Where a flat three-wire lead leaves a servo's case it needs holding, protection from the edge, and a barrier against dust. Use the lead's axis and the outer face of the end wall as datums.

The wires are 1.2 mm each, side by side. The wall is 1.1 mm thick. Its opening is 6 mm wide and 2.8 mm high, centred on the axis; it is a notch in the lower cover, which the upper case closes. Behind the wall is a seat 7.8 mm wide, 1.4 mm deep below the axis, with 3 mm free above it. The circuit board's edge lies 2.3 mm in from the outer face.

Outside, keep within 5 mm of the wall, because the servo is tilted into a tight opening. The lead gets tugged and bent, near greased gears. Annual quantity 50,000.

The two case halves can do the clamping, so the part is a soft block with a neck. The neck is 6 mm wide and 3.2 mm high in a 2.8 mm opening. Closing the case squeezes it by 0.4 mm onto the lead, which grips the wires and shuts out dust.

A flange on each side of the 1.1 mm wall takes the tugs. Both are 7.6 mm wide and 1.2 mm thick; the inner one just fills the space between wall and board. They rise 0.8 mm above the opening but end level with it below, where the seat has no spare depth.

Outside, a sleeve 2.8 mm long tapers to 5.2 x 2.6 mm, so the wires bend gradually. In all it stands 4 mm out.

The wires share one slot, 3.6 x 1.2 mm with round ends. Nitrile rubber stands up to the grease, and moulding forms flanges and slot together.

CAD program (CadQuery, mm):

```python
"""Grommet. Its origin is on the lead's axis, in the outer face of the end wall."""

import cadquery as cq

WALL = 1.1
LOW_SEAM = 4.3
BOARD_T = 0.8
BOARD_Z = LOW_SEAM - BOARD_T
WIRE_D = 1.2
LEAD_Z = BOARD_Z - WIRE_D / 2  # under the board: so low, the grommet lets the servo tilt into its bay
NECK_W, NECK_H, SQUEEZE = 6, 2 * (LOW_SEAM - LEAD_Z), 0.4  # the case squeezes the neck onto the lead
FLANGE, FLANGE_T, SLEEVE_L = 0.8, 1.2, 2.8


def rounded_rect(width, height, radius):
    return cq.Sketch().rect(width, height).vertices().fillet(radius)


def flange(x):
    return (
        cq.Workplane("YZ", origin=(x, 0, FLANGE / 2))
        .placeSketch(rounded_rect(NECK_W + 2 * FLANGE, NECK_H + FLANGE, 0.6))
        .extrude(FLANGE_T)
    )


neck = cq.Workplane("YZ").rect(NECK_W, NECK_H + SQUEEZE).extrude(-WALL)
sleeve = (
    cq.Workplane("YZ", origin=(FLANGE_T, 0, 0))
    .placeSketch(
        rounded_rect(NECK_W, NECK_H, 1),
        rounded_rect(NECK_W - 0.8, NECK_H - 0.2, 1).moved(cq.Location(cq.Vector(0, 0, SLEEVE_L))),
    )
    .loft()
)
lead_slot = cq.Workplane("YZ").slot2D(3 * WIRE_D, WIRE_D).extrude(6, both=True)

result = (
    neck.union(flange(0))
    .union(flange(-WALL - FLANGE_T))
    .union(sleeve)
    .cut(lead_slot)
)
```
